- Brings the flash of an LED to the front of an energy meter, where people and a test head read it as a red point.
- Measured from the front plate's back face: the plate is 1.5 thick and has a 1.7 hole. The LED's board lies 6.0 behind, on the same axis; keep 1.5 above the board free for the LED.
- Nearest neighbour: a moving button, 2.85 from the axis.
- It is fixed from behind and must not push out through the front.
- No load beyond a fingertip. Indoors, -25 to 55 °C.
- Yearly need: 100,000.

Dark red transparent PC colours the light and carries it in one moulding; the mould is polished so that the ends pass light. The front rod is 1.5 mm across and 1.5 long, so it ends flush with the plate and has 0.1 clear in its hole.

A collar 3.0 mm across and 1.0 thick bears on the plate's back. It overlaps the hole by 0.65 all round, gives the bond its area and stops the pipe from coming out forwards. Its edge stays 1.35 from the button.

Behind the collar the rod tapers from 1.8 to 1.5 mm, which lets it leave the mould. It ends 4.3 behind the plate, leaving 1.7 over the board for the LED.

The part in build123d (millimetres):

```python
"""Light pipe. From the LED to the pulse opening, with a collar behind the bezel"""

from build123d import *

RIB = 1
BEZEL_T = 1.5
PIPE_COLLAR, PIPE_D, PIPE_ROOT, PIPE_L = 3, 1.5, 1.8, 4.3
ON = (Align.CENTER, Align.CENTER, Align.MIN)

with BuildPart() as pipe:
    Cylinder(PIPE_D / 2, BEZEL_T, align=ON)
    with BuildSketch():
        Circle(PIPE_COLLAR / 2)
    extrude(amount=-RIB)
    with Locations((0, 0, -PIPE_L)):
        Cone(PIPE_D / 2, PIPE_ROOT / 2, PIPE_L - RIB, align=ON)

result = pipe.part
```
